An operator steers a lifting tool by two upright grips; this is the bar behind one of them. Datum: the flat side of the tool's frame.

The bar meets that side at two points, 712 mm apart in height. At each, a plug 17.7 mm in diameter and 90 mm long is bonded inside it and carries the load. The grip's axis is 152 mm out. The grip is a bought foam sleeve, 620 mm long, made for 22 mm round stock, and has to lie on a straight length.

A rail of hand valves crosses the bar 76 mm out, top and bottom, held by an M5 bolt square to the bar's plane, which also passes through a 5.5 mm cross hole in the plug. Reckon with 300 N from the hands in any direction. Sweaty gloves, solvent wipes. 300 a year.

Sleeve and plug settle the section: 22 mm tube with a 2 mm wall, whose 18 mm bore leaves 0.3 mm for adhesive.

I bend it in one piece to a flat bow with two corners of 44 mm radius, twice the tube's diameter. That leaves 712 - 88 = 624 mm straight, just enough for the sleeve.

With 300 N at mid-grip, square to the bow, each leg takes 150 N x 152 mm = 23 N m at its root, or 40 MPa, plus some twist. The middle of the grip has more to bear: up to 300 N x 712 mm / 4 = 53 N m, or 93 MPa, if the legs don't resist the twist at all. Stainless 304 yields at about 210 MPa, more than twice that; I choose it because it can be polished and left bare, with no paint for gloves and solvent to wear off.

A 5.5 mm hole through each leg, 76 mm from the end, takes the rail's bolt.

The model, in CadQuery:

```python
"""Handlebar, drawn lying down: x = 0 is the side of the frame, y runs up from the lower leg's axis, and z is square to the bow."""

import math
import cadquery as cq

THIN_T = 8
CLEAR = {5: 5.5, 6: 6.6, 8: 9, 10: 11, 12: 13.5, 16: 17.5}
LADDER_H = 40
BEAM_H = 60
FORK_Z = 910
BEAM_Y = 150
FORK_TOP = FORK_Z + BEAM_H / 2
LADDER_X = 100
FOOT_ANGLE = 45
RUNG_Z = 1690
FOOT_Z = FORK_TOP + THIN_T
KNEE_Z = FOOT_Z + BEAM_Y * math.tan(math.radians(FOOT_ANGLE))
HANDLE_X, HANDLE_Y, HANDLE_D, HANDLE_WALL, HANDLE_R = 272, 120, 22, 2, 44
HANDLE_Z = KNEE_Z - HANDLE_Y * math.tan(math.radians(FOOT_ANGLE))
HANDLE_LEG, HANDLE_H = HANDLE_X - LADDER_X - LADDER_H / 2, RUNG_Z - HANDLE_Z
RAIL_X = 196

HANDLE_HOLE = RAIL_X - LADDER_X - LADDER_H / 2

path = (
    cq.Workplane("XY")
    .moveTo(0, 0)
    .lineTo(HANDLE_LEG - HANDLE_R, 0)
    .tangentArcPoint((HANDLE_R, HANDLE_R))
    .lineTo(HANDLE_LEG, HANDLE_H - HANDLE_R)
    .tangentArcPoint((-HANDLE_R, HANDLE_R))
    .lineTo(0, HANDLE_H)
)

part = (
    cq.Workplane("YZ")
    .circle(HANDLE_D / 2)
    .circle(HANDLE_D / 2 - HANDLE_WALL)
    .sweep(path)
)

holes = (
    cq.Workplane("XY")
    .pushPoints([(HANDLE_HOLE, y) for y in (0, HANDLE_H)])
    .circle(CLEAR[5] / 2)
    .extrude(HANDLE_D, both=True)
)

result = part.cut(holes)
```
